- Rear one of two links that raise a toy cannon out of a car, once every 6 s of play.
- Distance between its two pivots: 39 mm. It swings 67°.
- Foot: a fixed 2 mm steel pin between two ears, 3.6 mm apart.
- Top: the cannon is made of two halves that close from the sides. Each has a blind hole of 2.65 mm, whose mouth is 1.8 mm and whose floor is 4.3 mm from the centre line.
- Load: the cannon weighs about 16 g, but a child may snatch up the whole car by it. Allow 10 N along the link.
- No oiling after assembly.
- 200,000 a year.

Since the cannon closes round the top end, that end needs no pin. I mould a trunnion straight onto the link, 2.4 mm thick and 8 mm long, and the two halves trap it with 0.3 mm free at each end. The foot is an eye with a 2.2 mm hole that turns on the steel pin.

Acetal runs on both steel and plastic without oil, so it suits both ends.

The bar is 3 mm thick, which leaves 0.3 mm on each side between the ears, and 4.2 mm wide. Round the hole the eye keeps 1.5 mm of wall. At 10 N the two walls carry 10 / (2 x 1.5 x 3) = 1.1 MPa, and the trunnion, with 5 N on each end at 1.4 mm from the bar, bends to about 5 MPa, so the bar's width comes from handling and moulding, not from strength.

The mould parts through the middle of the bar.

The model, in build123d:

```python
"""Rear link. Along x from its foot; z runs across the car."""

from build123d import *

CUT = Mode.SUBTRACT
WALL = 1.5
PIN_RUN = 2.2
REAR_LINK = 39
LINK_W = 4.2
TRUNNION = 2.4

with BuildPart() as link:
    with BuildSketch():
        with Locations((REAR_LINK / 2, 0)):
            SlotCenterToCenter(REAR_LINK, LINK_W)
        Circle(PIN_RUN / 2 + WALL)
        Circle(PIN_RUN / 2, mode=CUT)
    extrude(amount=1.5, both=True)
    with Locations((REAR_LINK, 0, 0)):
        Cylinder(TRUNNION / 2, 8)

result = link.part
```
